- Shades an outdoor camera housing and keeps rain off its window. Two housings per robot: 400 a year.
- Datum: tilt axis in the housing's mid-plane; y runs to the rear, z up.
- Housing: roof of 64 mm radius about z 15. A rib 16 wide along its top rises to 66 mm radius, with M4 threads at y −70, 30 and 120.
- Window: 70 mm clear, centred at z 18, outer face at y −115. The view must stay free to 30° off its axis.
- The housing's rear end is at y 150. Its last 8 mm is a cap, whose roof has 65.5 mm radius about z 15.
- A support arm lies against one flank. Close to the housing it reaches up to z 19; the rest of it stays 70 mm from the mid-plane.
- On one of the two housings a 0.18 kg lamp shares the middle screw.

Air between two skins keeps the sun's heat off the camera. The rib already stands 2 mm proud, so a plain curved sheet of 66 mm inside radius rests on it and leaves that gap on both sides. Only over the rear cap does it narrow, to 0.5 mm. Cool air enters at the open lower edges; with the camera level or looking up, the warm air leaves mostly at the front, where the full 2 mm is open. When the camera looks down, the narrow rear slows it. I cut it flat by laser from 1.5 mm 5052, roll it, and paint it off-white.

Its lower edges stop at z 20, 1 mm above the arm's thick part. Outside it measures 67.5 mm from the mid-plane, which leaves 2.5 mm to the rest of the arm. So one shape fits both housings, whichever side the arm is on.

At the crown it runs from y 150 to −154, a peak 39 mm ahead of the window. From the window's upper edge the peak stands 28 mm higher, so the view is free to atan(28 / 39) = 36°. The front edge curves back to about y −125 at the sides. Three 4.5 mm holes take the screws.

CAD program (build123d, mm):

```python
"""Sun shield."""

import math
from build123d import *

CLEAR = {2.5: 2.9, 3: 3.4, 4: 4.5, 5: 5.5, 6: 6.6, 8: 9}
TUBE_ARC_Z = 15
SHIELD_R, SHIELD_T, SHIELD_EDGE, SHIELD_Y, SHIELD_PEAK, SHIELD_SCREWS = 66, 1.5, 20, (-116, 150), 38, (-70, 30, 120)


def outline(points, plane=Plane.XY):
    """A face through (u, v) corners; a third number rounds the corner, or chamfers it if negative."""
    corners, ends = [Vector(*p[:2]) for p in points], []
    for k, point in enumerate(points):
        here, size = corners[k], point[2] if len(point) > 2 else 0
        back, on = (corners[k - 1] - here).normalized(), (corners[(k + 1) % len(points)] - here).normalized()
        half = math.radians(back.get_angle(on)) / 2
        leg = size / math.tan(half) if size > 0 else -size
        crown = here + (back + on).normalized() * (size / math.sin(half) - size) if size > 0 else None
        ends.append((here + back * leg, crown, here + on * leg))
    edges = []
    for (start, crown, end), (following, _, _) in zip(ends, ends[1:] + ends[:1]):
        if (end - start).length > 1e-6:
            edges.append(Edge.make_three_point_arc(start, crown, end) if crown is not None else Edge.make_line(start, end))
        if (following - end).length > 1e-6:
            edges.append(Edge.make_line(end, following))
    return plane * Face(Wire(edges))


def oblong(u0, u1, v0, v1, corner=0):
    return [(u0, v0, corner), (u1, v0, corner), (u1, v1, corner), (u0, v1, corner)]


def at_z(z):
    return Plane.XY.offset(z)


def facing_x(x, way=1):
    """A face that looks along x; its coordinates are (way * y, z)."""
    return Plane((x, 0, 0), (0, way, 0), (way, 0, 0))


def facing_y(y, way=-1):
    """A face that looks along y; its coordinates are (-way * x, z)."""
    return Plane((0, y, 0), (-way, 0, 0), (0, way, 0))


def pad(points, plane, height, mode=Mode.ADD):
    extrude(outline(points, plane), height, dir=plane.z_dir, mode=mode)


def turned(points, plane=Plane.XY, mode=Mode.ADD):
    """Revolves (radius, height) corners about the plane's normal."""
    revolve(outline(points, Plane(plane.origin, plane.x_dir, -plane.y_dir)), Axis(plane.origin, plane.z_dir), mode=mode)


def bosses(plane, spots, d, height, mode=Mode.ADD):
    add([Solid.make_cylinder(d / 2, height, plane.shift_origin(plane.from_local_coords(p))) for p in spots], mode=mode)


def holes(plane, spots, d, depth):
    """Plain holes into the face that the plane lies on."""
    bosses(plane.offset(-depth), spots, d, depth, Mode.SUBTRACT)


front, back = SHIELD_Y
crown, edge = SHIELD_R + SHIELD_T, math.asin((SHIELD_EDGE - TUBE_ARC_Z) / SHIELD_R)
with BuildPart() as shield:
    turned(oblong(SHIELD_R, crown, -back, SHIELD_PEAK - front), Plane((0, 0, TUBE_ARC_Z), (0, 0, -1), (0, -1, 0)))
    rise = TUBE_ARC_Z + 100 * math.tan(edge)
    pad([(0, TUBE_ARC_Z), (100, rise), (100, 100), (-100, 100), (-100, rise)], facing_y(back), 400, Mode.INTERSECT)
    with BuildSketch(facing_x(-100), mode=Mode.PRIVATE) as peak:
        with Locations((front, TUBE_ARC_Z + crown + 1)):
            Ellipse(SHIELD_PEAK - 0.1, crown + TUBE_ARC_Z - SHIELD_EDGE + 3)
        with Locations((front, 0)):
            Rectangle(400, 400, align=(Align.MIN, Align.CENTER))
    extrude(peak.sketch, 200, dir=(1, 0, 0), mode=Mode.INTERSECT)
    holes(at_z(TUBE_ARC_Z + crown), [(0, y) for y in SHIELD_SCREWS], CLEAR[4], 3)

result = shield.part
```
